A bought diaphragm switch tells a sputter coater that its chamber is pumped down, and it needs a leak-tight port on the stainless vacuum manifold, where pressure falls to 0.02 mbar. At one end the port is joined for good to a 12.1 mm socket, 5 mm deep at its crown, with a 6 mm way in its floor. At the other end the switch screws in with a G1/8 stud 7 mm long, seals with a 10 x 1.5 O-ring under its 19 mm hexagon, and should be replaceable with a spanner; plan for 200 ports a year.

A parallel G1/8 thread doesn't seal by itself, so the port needs a good face as well as a thread. I turn it from 304L bar, because the inner end is welded, and cut thread and O-ring seat in one chucking so that they are square to each other.

The seat is 13.8 mm wide and 1.15 mm deep, which squeezes the 1.5 mm cord by 23%. Round it the 18 mm boss leaves a metal rim. The switch's hexagon stops on that rim, so a spanner can't crush the ring further.

The thread reaches 8.5 mm down, 1.5 mm more than the stud. Below it the 6 mm way runs straight through, so no air is trapped under the stud. The boss is 14 mm long and holds the whole thread. The 12 mm spigot is also 14 mm long: 5 mm sits in the socket and 9 mm leaves room for the welding torch.

CAD program (CadQuery, mm):

```python
"""Switch port."""

import cadquery as cq

SWITCH_THREAD, SWITCH_PITCH = 9.73, 0.907  # G1/8, ISO 228
SWITCH_SPIGOT_D = 12
SWITCH_SPIGOT_L = 14
SWITCH_PORT_D = 18
SWITCH_PORT_L = 28
SWITCH_TAP = 8.5
SWITCH_SEAL_SEAT = (13.8, 1.15)
SWITCH_WAY = 6
EDGE = 0.5


def blind_thread(body, d, depth, pitch):
    """A tapped hole with its core drilled 1.5 pitches further."""
    return (
        body.faces(">Z").workplane().hole(d, depth)
        .faces(">Z").workplane().hole(round(d - pitch, 1), depth + 1.5 * pitch)
    )


spigot = (
    cq.Workplane("XY")
    .circle(SWITCH_SPIGOT_D / 2)
    .extrude(SWITCH_SPIGOT_L)
    .faces("<Z").edges().chamfer(EDGE)
)
head = (
    cq.Workplane("XY")
    .workplane(offset=SWITCH_SPIGOT_L)
    .circle(SWITCH_PORT_D / 2)
    .extrude(SWITCH_PORT_L - SWITCH_SPIGOT_L)
    .edges("%CIRCLE").chamfer(EDGE)
)

port = spigot.union(head).faces(">Z").workplane().hole(SWITCH_WAY)
port = blind_thread(port, SWITCH_THREAD, SWITCH_TAP, SWITCH_PITCH)
port = port.faces(">Z").workplane().hole(*SWITCH_SEAL_SEAT)

result = port
```
